Between a mixer tap's body and its lever, a cover hides the nut that holds the cartridge. Heights are from the centre of the body's rim, 49 mm across.

- It screws on an M42×1.5 male thread that stands 6 mm above the rim. Above that is a hexagon, 39.4 mm over its corners, up to 10 mm.
- The lever's hub surrounds it, about 25.4 mm in radius inside, from 5.3 mm upward. The hub swings 50° each way and tilts 25° about a pin 2 mm below the rim, and must not touch.
- The lever's socket passes through the middle. As it moves it sweeps a circle about 32 mm wide at a height of 14.5 mm.
- No load beyond hand tightening; up to 80 °C.
- Seen when the lever is up. Cheap and light.
- 30,000 a year.

The lever tilts and swings round this cover, so its outside is part of a sphere, 24.5 mm in radius, centred on the rim. The pin is only 2 mm below that centre. At full tilt the sphere therefore comes just 0.85 mm nearer to one side of the hub, and about 0.7 mm of gap is left. At the rim the sphere meets the body's 49 mm edge flush.

The cover is 14.5 mm high with a 36.6 mm opening, which clears the socket's sweep. Inside, a 40.4 mm bore passes over the hexagon, then closes in to the opening.

It carries no load, so ABS is enough and is lighter than metal. It is moulded with a plain bore, so the core pulls straight out. The 6.5 mm of M42 thread is then cut on a lathe and the outside chromed.

CAD program (CadQuery, mm):

```python
"""Dome cover."""

import cadquery as cq

CUP_THREAD = (42, 1.5)
RIM_D = 49
DOME_H, DOME_MOUTH, DOME_BORE, DOME_THREAD_L = 14.5, 36.6, 40.4, 6.5


def barrel(d, z0, z1):
    """A cylinder on the z axis."""
    return cq.Workplane("XY", origin=(0, 0, z0)).circle(d / 2).extrude(z1 - z0)


def dome_shell():
    cavity = (
        cq.Workplane("XZ")
        .polyline([
            (0, 0),
            (DOME_BORE / 2, 0),
            (DOME_BORE / 2 - 0.1, DOME_H - 4),
            (DOME_MOUTH / 2, DOME_H - 1.7),
            (DOME_MOUTH / 2, DOME_H),
            (0, DOME_H),
        ])
        .close()
        .revolve(360, (0, 0), (0, 1))
        # the shoulder between the bore and the slope to the mouth
        .edges(cq.selectors.RadiusNthSelector(1))
        .fillet(2)
    )
    return (
        cq.Workplane("XY")
        .sphere(RIM_D / 2)
        .intersect(barrel(2 * RIM_D, 0, DOME_H))
        .cut(cavity)
    )


result = dome_shell().cut(barrel(CUP_THREAD[0], 0, DOME_THREAD_L))
```
